This is the floor of a phone stand's turning body; heights are from the table and positions from the turning axis, y to the rear. It rides on a greased ring (radius 25.1 to 27.1, top at 5.2) with about 3 N, is centred by a 10 × 15 × 4 ball bearing at 11 to 15, and clears a fixed gear of 16.4 radius up to 8.7, a clip of 9.1 radius up to 9, and a fixed rim of 34 radius up to 4.8. A trim ring of 35.5 inner radius goes round its edge and is cemented on top of it, at 6.8, from 34 radius outward. The floor carries an N20 motor, shaft down at (19.4, 4.9), whose 9.3 mm pinion spans 4 to 9.2; a circuit board at 17.35 on screws at (2.8, 23) and (±10, −21.5); and a cell 30 wide, centred at y 3.7, from 20 up. The cover, 35.5 in inner radius, ends in 4 mm screw bosses at (±16.1, ±24.7), 18.7 high in front and 33 behind. Yearly need: 30,000.

One moulding has to locate bearing, gears, motor, board and cover, so I mould it in ABS with a straight pull and bore only the bearing's seat afterwards, to 15.02 mm.

A 1.6 mm plate of 35.25 mm radius slides on the greased ring. Its middle rises into a drum of 25.3 mm inner radius, which clears the pinion's outermost reach of 24.65 mm. The drum's roof, at 14 mm, takes the motor's face and two screws, with six ribs under it against bending.

The bearing's seat has a lip 0.45 mm below the outer ring. In use the weight therefore rests on the greased ring alone, and when someone lifts the stand by its body the lip catches the bearing.

Four hollow towers rise to the cover's bosses. Each has a 1.6 mm floor for the screw's head, which leaves 4.4 mm of a 6 mm screw in the boss. Three posts carry the board, and two fences, up to 23 mm, keep the cell from sliding sideways.

The part in FreeCAD (millimetres):

```python
"""Chassis."""

import math
import FreeCAD as App
import Part
from FreeCAD import Vector

BODY_R = 37.5
RING_TOP = 8  # of the trim ring, as are all RING_ sizes
LOW_DECK, HIGH_DECK = 31.2, 45.5
WALL, INNER_WALL, RIB, INSIDE_R = 2, 1.6, 1.1, 0.5
DRAFT = 0.75  # degrees, on bosses and ribs
PLAY = 0.1  # a side, between mouldings
LEAD_IN = 0.3
PILOT_D = 1.6
CLEAR_D = 2.2
BOSS_D = 4
BODY_SCREW_R, BODY_SCREW_ANGLE, BODY_BOSS_L = 29.5, 33, 10.5  # degrees from the middle plane
TOWER_D, TOWER_BORE, TOWER_SEAT = 6.6, 4.2, 0.8  # screw wells of the chassis
RING_FLANGE_T = 1.2
RING_PLAY = 0.25
MODULE = 0.5
WHEEL_TEETH = 64
PINION_TEETH = 16
BEARING_D = 15
BEARING_W = 4
BEARING_Z = 11
DRUM_R, DRUM_TOP, DRUM_ROOF = 25.3, 14, 1.5  # the gear room of the chassis, inner radius
BEARING_HUB_R, BEARING_LIP_R, BEARING_LIP_T, SEAT_DEEP = 9.3, 6.7, 1.2, 4.1
SEAT_PLAY, END_PLAY = 0.02, 0.45  # the outer ring floats further than the screw of a tripod under the stand can draw the bearing down, so only weight loads the greased ring
MOTOR_BOSS_D = 4
MOTOR_SCREW_D = 1.6
MOTOR_SCREW_X = 4.5
BOARD_UNDER = 17.35
BOARD_SCREWS = [(2.8, 23), (-10, -21.5), (10, -21.5)]
CELL_W = 30
CELL_END = 4.5
CELL_X = -7.6
CELL_Y = 3.7
FENCE_L, FENCE_GAP, FENCE_TOP = 6, 0.5, 23  # the cell's cradle


def sin(degrees):
    return math.sin(math.radians(degrees))


def cos(degrees):
    return math.cos(math.radians(degrees))


def tan(degrees):
    return math.tan(math.radians(degrees))


def polar(radius, degrees):
    return radius * cos(degrees), radius * sin(degrees)


LOW_CEILING, HIGH_CEILING = LOW_DECK - WALL, HIGH_DECK - WALL
PLATE_R, PLATE_TOP = BODY_R - WALL - RING_PLAY, RING_TOP - RING_FLANGE_T
PLATE_UNDER = PLATE_TOP - INNER_WALL
BODY_SCREWS = [(side * BODY_SCREW_R * sin(BODY_SCREW_ANGLE), end * BODY_SCREW_R * cos(BODY_SCREW_ANGLE), ceiling - BODY_BOSS_L)
               for end, ceiling in ((-1, LOW_CEILING), (1, HIGH_CEILING)) for side in (-1, 1)]  # z: where boss and tower meet
CENTRES = MODULE * (WHEEL_TEETH + PINION_TEETH) / 2
MOTOR_ANGLE = 2.5 * 360 / WHEEL_TEETH  # in line with a gap of the wheel
MOTOR_X, MOTOR_Y = polar(CENTRES, MOTOR_ANGLE)
BEARING_TOP, LIP_TOP = BEARING_Z + BEARING_W, BEARING_Z - END_PLAY
POUCH_X = CELL_X + CELL_END / 2
FENCES = [(POUCH_X, CELL_Y + side * (CELL_W / 2 + FENCE_GAP + RIB / 2)) for side in (-1, 1)]


def post(d, root, tip):
    """A round boss or core with draft, from the height root to the height tip, where it is d across."""
    wide = d / 2 + abs(tip - root) * tan(DRAFT)
    low, high = (wide, d / 2) if tip > root else (d / 2, wide)
    return Part.makeCone(low, high, abs(tip - root), Vector(0, 0, min(root, tip)))


def pilot(mouth, end):
    """The hole for a thread-forming screw, with its lead-in, between two heights."""
    way = Vector(0, 0, 1 if end > mouth else -1)
    hole = Part.makeCone(PILOT_D / 2, PILOT_D / 2 - abs(end - mouth) * tan(DRAFT), abs(end - mouth), Vector(0, 0, mouth), way)
    lead_in = Part.makeCone(PILOT_D / 2 + LEAD_IN, PILOT_D / 2 - LEAD_IN, 2 * LEAD_IN, Vector(0, 0, mouth), way)
    return hole.fuse(lead_in)


def outline(corners):
    """A closed wire through (point, radius) corners; a radius of 0 leaves the corner sharp."""
    path = []
    for i, (corner, radius) in enumerate(corners):
        if not radius:
            path.append((corner, None, corner))
            continue
        back = (corners[i - 1][0] - corner).normalize()
        ahead = (corners[(i + 1) % len(corners)][0] - corner).normalize()
        half = back.getAngle(ahead) / 2
        reach = radius / math.tan(half)
        middle = corner + (back + ahead).normalize() * (radius / math.sin(half) - radius)
        path.append((corner + back * reach, middle, corner + ahead * reach))
    edges = []
    for i, (start, middle, end) in enumerate(path):
        edges.append(Part.LineSegment(path[i - 1][2], start).toShape())
        if middle is not None:
            edges.append(Part.Arc(start, middle, end).toShape())
    return Part.Wire(edges)


def turned(*points):
    """The half section through (radius, height) points, for a revolve about Z; a third number rounds that corner."""
    return Part.Face(outline([(Vector(point[0], 0, point[1]), point[2] if len(point) == 3 else 0) for point in points]))


def fence(x, y):
    """A rounded upright of the cell's cradle, with draft."""
    sections = []
    for z in (DRUM_TOP, FENCE_TOP):
        inset = (z - DRUM_TOP) * tan(DRAFT)
        dx, dy = FENCE_L / 2 - inset, (RIB + 0.2) / 2 - inset
        sections.append(outline([(Vector(x + i * dx, y + j * dy, z), 0.4 - inset)
                                 for i, j in ((-1, -1), (1, -1), (1, 1), (-1, 1))]))
    return Part.makeLoft(sections, True, True)


def make_chassis():
    """A plate that rides on the thrust ring, with a raised room for the gears; it carries bearing, motor, board and cell."""
    roof_under, lip_under, outside_r = DRUM_TOP - DRUM_ROOF, LIP_TOP - BEARING_LIP_T, 2 * INSIDE_R
    seat_r, lean = (BEARING_D + SEAT_PLAY) / 2, (DRUM_TOP - PLATE_TOP) * tan(DRAFT)
    section = turned((BEARING_LIP_R, lip_under), (BEARING_HUB_R - lean, lip_under), (BEARING_HUB_R, roof_under, INSIDE_R), (DRUM_R - lean, roof_under, INSIDE_R),
                     (DRUM_R, PLATE_UNDER), (PLATE_R, PLATE_UNDER), (PLATE_R, PLATE_TOP - LEAD_IN), (PLATE_R - LEAD_IN, PLATE_TOP),
                     (DRUM_R + INNER_WALL, PLATE_TOP, INSIDE_R), (DRUM_R + INNER_WALL - lean, DRUM_TOP, outside_r), (BEARING_HUB_R, DRUM_TOP, INSIDE_R),
                     (BEARING_HUB_R - lean, BEARING_TOP), (seat_r + LEAD_IN, BEARING_TOP), (seat_r, LIP_TOP + SEAT_DEEP), (seat_r, LIP_TOP), (BEARING_LIP_R, LIP_TOP))
    chassis = section.revolve(Vector(0, 0, 0), Vector(0, 0, 1), 360)
    added, removed = [], []

    # ribs under the roof, either side of the motor
    start, wide = BEARING_HUB_R - 0.5, RIB / 2
    narrow = wide - DRUM_ROOF * tan(DRAFT)
    profile = Part.makePolygon([Vector(start, -wide, roof_under), Vector(start, wide, roof_under),
                                Vector(start, narrow, roof_under - DRUM_ROOF), Vector(start, -narrow, roof_under - DRUM_ROOF),
                                Vector(start, -wide, roof_under)])
    rib = Part.Face(profile).extrude(Vector(DRUM_R - BEARING_HUB_R + 1, 0, 0))
    for i in range(6):
        added.append(rib.rotated(Vector(0, 0, 0), Vector(0, 0, 1), MOTOR_ANGLE + 30 + 60 * i))

    for x, y, z in BODY_SCREWS:  # wells for the body screws; the shell's bosses sit in their tops
        place = Vector(x, y, 0)
        added.append(post(TOWER_D, PLATE_TOP, z + TOWER_SEAT).translated(place))
        removed.append(post(TOWER_BORE, PLATE_UNDER, z - INNER_WALL).translated(place))
        removed.append(Part.makeCone(BOSS_D / 2 + PLAY, BOSS_D / 2 + LEAD_IN, TOWER_SEAT, Vector(x, y, z)))
        removed.append(Part.makeCylinder(CLEAR_D / 2, INNER_WALL, Vector(x, y, z - INNER_WALL)))

    for x, y in BOARD_SCREWS:
        added.append(post(BOSS_D, DRUM_TOP, BOARD_UNDER).translated(Vector(x, y, 0)))
        removed.append(pilot(BOARD_UNDER, roof_under).translated(Vector(x, y, 0)))

    for x, y in FENCES:
        added.append(fence(x, y))

    removed.append(Part.makeCylinder(MOTOR_BOSS_D / 2 + PLAY, DRUM_ROOF, Vector(MOTOR_X, MOTOR_Y, roof_under)))
    for side in (-1, 1):
        removed.append(Part.makeCylinder(MOTOR_SCREW_D / 2 + PLAY, DRUM_ROOF, Vector(MOTOR_X, MOTOR_Y + side * MOTOR_SCREW_X, roof_under)))

    chassis = chassis.multiFuse(added).removeSplitter()
    return chassis.cut(removed).removeSplitter()


result = make_chassis()
Part.show(result)
```
